Low on each side of a driverless truck hangs a safety scanner with its plastic window downward. Something must take the knocks that would otherwise break the window.

Datum: the scanner's vertical axis, 30 mm out from the truck's flat side panel.

- The window is up to 38 mm across and ends 76 mm above the floor. Only its lowest 12 mm may be screened.
- The panel has M5 threads 77 mm above the floor, 46 mm ahead of the axis and 51 mm behind it.
- A bumper plate lies below, its top 66 mm above the floor. The bumper reaches 72 mm out from the panel, and the guard must stay inside that.
- Knock: 150 N along the truck.
- Indoors; 400 a year. The same piece should fit both sides.

A strip bent round the window protects it from three sides and hides only its lower end. I cut the strip from 3 mm S235, 18 wide, and bend it into a U with two feet for the panel's threads. Being symmetrical about its mid-height, it turns over to fit the other side.

Centred on the threads, it spans 68 to 86 above the floor. That clears the bumper plate by 2 and covers the lowest 10 of the window. Inside, the U is 56 wide with a round end of 28 radius, so at least 9 stays free around the window. It reaches 64 from the panel, 8 inside the bumper.

If each leg took half the knock as a plain cantilever, the stress would be 75 x 64 / 27 mm³ = 178 MPa, below yield. The rear foot runs on past its screw.

CAD program (CadQuery, mm):

```python
"""Scanner hoop, as it sits on the truck's right side. x runs rearward, with the scanner's axis at 249; y runs outward from the side panel's face; z = 0 is at the threads, 77 above the floor."""

import cadquery as cq

CLEAR = {3: 3.4, 4: 4.5, 5: 5.5, 6: 6.6, 8: 9, 10: 11, 12: 13.5, 16: 17.5}  # ISO 273, medium
SCANNER_X = 249
HOOP_SCREWS = (203, 300)

t = 3  # sheet thickness
bend = 3  # inner radius at the feet
r_in = 28  # inner radius of the bow
r_out = r_in + t
bow_y = 61 - r_in  # centre of the bow
foot_y = t + bend  # centre of the foot bends
left = SCANNER_X - r_out - bend
right = SCANNER_X + r_out + bend

hoop = (
    cq.Workplane("XY")
    # face towards the panel and the scanner
    .moveTo(192, 0)
    .lineTo(left, 0)
    .tangentArcPoint((SCANNER_X - r_in, foot_y), relative=False)
    .lineTo(SCANNER_X - r_in, bow_y)
    .threePointArc((SCANNER_X, bow_y + r_in), (SCANNER_X + r_in, bow_y))
    .lineTo(SCANNER_X + r_in, foot_y)
    .tangentArcPoint((right, 0), relative=False)
    .lineTo(342, 0)
    # outer face
    .lineTo(342, t)
    .lineTo(right, t)
    .tangentArcPoint((SCANNER_X + r_out, foot_y), relative=False)
    .lineTo(SCANNER_X + r_out, bow_y)
    .threePointArc((SCANNER_X, bow_y + r_out), (SCANNER_X - r_out, bow_y))
    .lineTo(SCANNER_X - r_out, foot_y)
    .tangentArcPoint((left, t), relative=False)
    .lineTo(192, t)
    .close()
    .extrude(9, both=True)
)

screw_holes = (
    cq.Workplane("XZ")
    .pushPoints([(x, 0) for x in HOOP_SCREWS])
    .circle(CLEAR[5] / 2)
    .extrude(-t)
)

result = hoop.cut(screw_holes)
```
